- Clamps a drone's arm tube from below, and closes and carries the motor controller beside it.
- Datum: tube axis x, motor axis at x = 0, outward positive, z up.
- Tube: 50 mm outside. Upper clamp half: meets at z = 0; four M5 screws from below at (±30, ±31) run through it into the motor's base, so the lower half passes the rotor's lift to the tube: 142 N in hover, 270 N at most.
- Controller case: open-topped, 140 × 72 mm, centred on x = −152, rim at z = −32, M3 threads at (−152 ± 65, ±31). It must be sealed; about 0.5 kg. Its outward end has a mouth for the leads, 52 mm wide at the rim, with a rubber plug that the lid must press on as far as x = −80.5.
- Spray head, on half of the pieces: hangs from z = −32 by M4 screws at (0, ±25), about 0.5 kg. A 12 mm hose comes down out of the tube near x = 6.
- Side guards: one M3 screw each at x = 0, z = −18.
- Constant rotor vibration, washing down.
- 80,000 a year.

The controller needs a lid and a hanger, and the tube needs a lower clamp. One casting in A380 does all three and saves a joint that could shake loose. The clamp is a 76 mm square block, cored from below to 2 mm walls, with solid corners for the M5 screws. Like its partner it stops 0.1 mm short of the tube's centre line, so that the screws can grip the tube; after 0.2 mm the halves meet, before they can crush it.

From it a 2 mm plate runs inboard and widens to the case's 140 × 72 mm outline, flat for a sealant bead. The plate reaches 184 mm beyond the block and would flutter under 0.5 kg, so two ribs, 12 mm high, run along it. They stand about 22 mm off the centre line, where the round tube leaves room for them.

A 28 mm hole at x = 6 lets the hose down. It is cast in every piece, so one die serves arms with and without a spray head. The M3 and M4 threads are tapped afterwards.

CAD program (FreeCAD, mm):

```python
"""Motor cradle."""

import FreeCAD as App
import Part
from FreeCAD import Vector
from math import radians, sin, tan

Y = Vector(0, 1, 0)
Z = Vector(0, 0, 1)


def both(*spots):
    """Each spot and its twin on the other side of x = 0."""
    return [(s * x, y) for x, y in spots for s in (1, -1)]


def four(x, y, at=(0, 0)):
    return [(at[0] + u, at[1] + v) for u, v in both((x, y), (x, -y))]


def whole(half):
    """An outline from its right half. Corners are (x, y, radius)."""
    return [*half, *((-x, y, r) for x, y, r in reversed(half))]


def rect(x0, x1, y0, y1, r=0):
    return [(x0, y0, r), (x1, y0, r), (x1, y1, r), (x0, y1, r)]


def oblong(w, h, r=0, at=(0, 0)):
    return rect(at[0] - w / 2, at[0] + w / 2, at[1] - h / 2, at[1] + h / 2, r)


def cornered(w, h, a, b):
    """A room of w by h with a screw post of a by b left standing in each corner."""
    quarter = [(w / 2 - a, -h / 2, 1.8), (w / 2 - a, b - h / 2, 3.5), (w / 2, b - h / 2, 1.8)]
    return whole(quarter + [(u, -v, r) for u, v, r in reversed(quarter)])


PITCH = {3: 0.5, 4: 0.7}
CLEAR = {3: 3.4, 5: 5.5}

DRAFT, PIN_DRAFT = 1.2, 0.6
TUBE_D = 50
MOUNT_W, MOUNT_SPLIT, CRADLE_LOW, MOUNT_WALL = 76, 0.1, -32, 2  # the halves meet before they can crush the tube
MOUNT_SCREWS = four(30, 31)
GUARD_SCREWS = [(0, 14), (0, -18)]
ESC_X = -152
ESC_L = 140
ESC_W = 72
ESC_SCREWS = four(65, 31, (ESC_X, 0))
STALK_X = 6
STALK_FLANGE_SCREWS = [(-STALK_X, 25), (-STALK_X, -25)]


def blended(points, z):
    """A closed outline at height z, each corner rounded to its radius."""
    flat = [Vector(x, y, z) for x, y, r in points]
    corners = []
    for k, p in enumerate(flat):
        r = points[k][2]
        if r:
            a = (flat[k - 1] - p).normalize()
            b = (flat[(k + 1) % len(flat)] - p).normalize()
            half = a.getAngle(b) / 2
            middle = (a + b).normalize()
            corners.append((p + a * (r / tan(half)), p + middle * (r / sin(half) - r), p + b * (r / tan(half))))
        else:
            corners.append((p,))
    edges = []
    for here, onward in zip(corners, corners[1:] + corners[:1]):
        if len(here) == 3:
            edges.append(Part.Arc(*here).toShape())
        if (onward[0] - here[-1]).Length > 1e-6:
            edges.append(Part.makeLine(here[-1], onward[0]))
    return Part.Wire(edges)


def inset(points, by):
    """The same outline, moved inward."""
    flat = [Vector(x, y, 0) for x, y, r in points]
    hand = 1 if sum(a.cross(b).z for a, b in zip(flat, flat[1:] + flat[:1])) > 0 else -1
    out = []
    for k, p in enumerate(flat):
        a = (p - flat[k - 1]).normalize()
        b = (flat[(k + 1) % len(flat)] - p).normalize()
        q = p + Z.cross(a + b) * (hand * by / (1 + a.dot(b)))
        r = points[k][2]
        out.append((q.x, q.y, r and max(r - by * (1 if hand * a.cross(b).z > 0 else -1), 0.2)))
    return out


def lean(height, draft=DRAFT):
    return abs(height) * tan(radians(draft))


def is_straight(edge):
    ends = edge.Vertexes
    return abs(edge.Length - (ends[-1].Point - ends[0].Point).Length) < 1e-6


def prism(points, z0, z1, draft):
    """An outline at z0 drawn out to z1, narrowing by the draft."""
    sections = [blended(points, z0), blended(inset(points, lean(z1 - z0, draft)), z1)]
    faces = []
    for face in Part.makeLoft(sections, True, True).Faces:
        if all(is_straight(e) for e in face.Edges):
            # straight flanks are true planes
            corners = [v.Point for v in face.OuterWire.OrderedVertexes]
            face = Part.Face(Part.makePolygon(corners + corners[:1]))
        faces.append(face)
    return Part.Solid(Part.Shell(faces))


def rod(spot, d, z0, z1, draft):
    """A round of diameter d at z0 drawn out to z1, narrowing by the draft."""
    return Part.makeCone(d / 2, d / 2 - lean(z1 - z0, draft), z1 - z0, Vector(*spot, z0))


def tube(d):
    return Part.makeCylinder(d / 2, 100, Vector(-50, 0, 0), Vector(1, 0, 0))


def tapped(at, along, m, length):
    """A drilled hole with its point; the thread stands at the major diameter."""
    r = (m - PITCH[m]) / 2
    depth = length + 3 * PITCH[m] + 0.3 * m
    shank = depth - 0.6 * r
    thread = Part.makeCylinder(m / 2, length, at, along)
    core = Part.makeCylinder(r, shank, at, along)
    point = Part.makeCone(r, 0, 0.6 * r, at + along * shank, along)
    return thread.multiFuse([core, point])


MOUNT = oblong(MOUNT_W, MOUNT_W, 8)


def mount_half():
    """Half of the tube clamp, cored out from its back; a web across it takes the screws of the guard."""
    half = prism(MOUNT, CRADLE_LOW, -MOUNT_SPLIT, DRAFT)
    room = MOUNT_W - 2 * MOUNT_WALL
    pocket = prism(cornered(room, room, 11, 10), CRADLE_LOW, -4, 2).cut(tube(TUBE_D + 2 * MOUNT_WALL))
    for s in (1, -1):
        pocket = pocket.cut(prism(rect(-4, 4, s * 19, s * 45, 2), CRADLE_LOW, 0, -PIN_DRAFT))
    half = half.cut(pocket)
    half = half.cut(tube(TUBE_D))
    for p in MOUNT_SCREWS:
        half = half.cut(rod(p, CLEAR[5], CRADLE_LOW, 0, -PIN_DRAFT))
    return half


def mount_side(z):
    return MOUNT_W / 2 - lean(CRADLE_LOW - z)


def guard_holes(z):
    return [tapped(Vector(0, s * (mount_side(z) + 0.1), z), Y * -s, 3, 8) for s in (1, -1)]


CRADLE_HOLES = guard_holes(GUARD_SCREWS[1][1]) + [tapped(Vector(0, y, CRADLE_LOW), Z, 4, 9) for _, y in STALK_FLANGE_SCREWS]
ESC_OUTLINE = oblong(ESC_L, ESC_W, 6, (ESC_X, 0))
ESC_LID = 2


def cradle_casting():
    """The lower half of the clamp; its tail is the lid of the motor controller."""
    top = CRADLE_LOW + ESC_LID
    casting = mount_half()
    tail = [
        prism(ESC_OUTLINE, CRADLE_LOW, top, 2),
        prism(rect(ESC_X + ESC_L / 2 - 2, 1.5 - MOUNT_W / 2, -26, 26), CRADLE_LOW, top, 2),
    ]
    for s in (1, -1):
        tail.append(prism(rect(ESC_X - ESC_L / 2 + 4, 1.8 - MOUNT_W / 2, s * 20.4, s * 22.8), top, -18, 2))
    for piece in tail:
        casting = casting.fuse(piece).removeSplitter()
    casting = casting.cut(rod((STALK_X, 0), 28, CRADLE_LOW, -15, -2))
    for p in ESC_SCREWS:
        casting = casting.cut(rod(p, CLEAR[3], CRADLE_LOW, top, -2))
    return casting


cradle = cradle_casting()
for hole in CRADLE_HOLES:
    cradle = cradle.cut(hole)

result = cradle.removeSplitter()
Part.show(result)
```
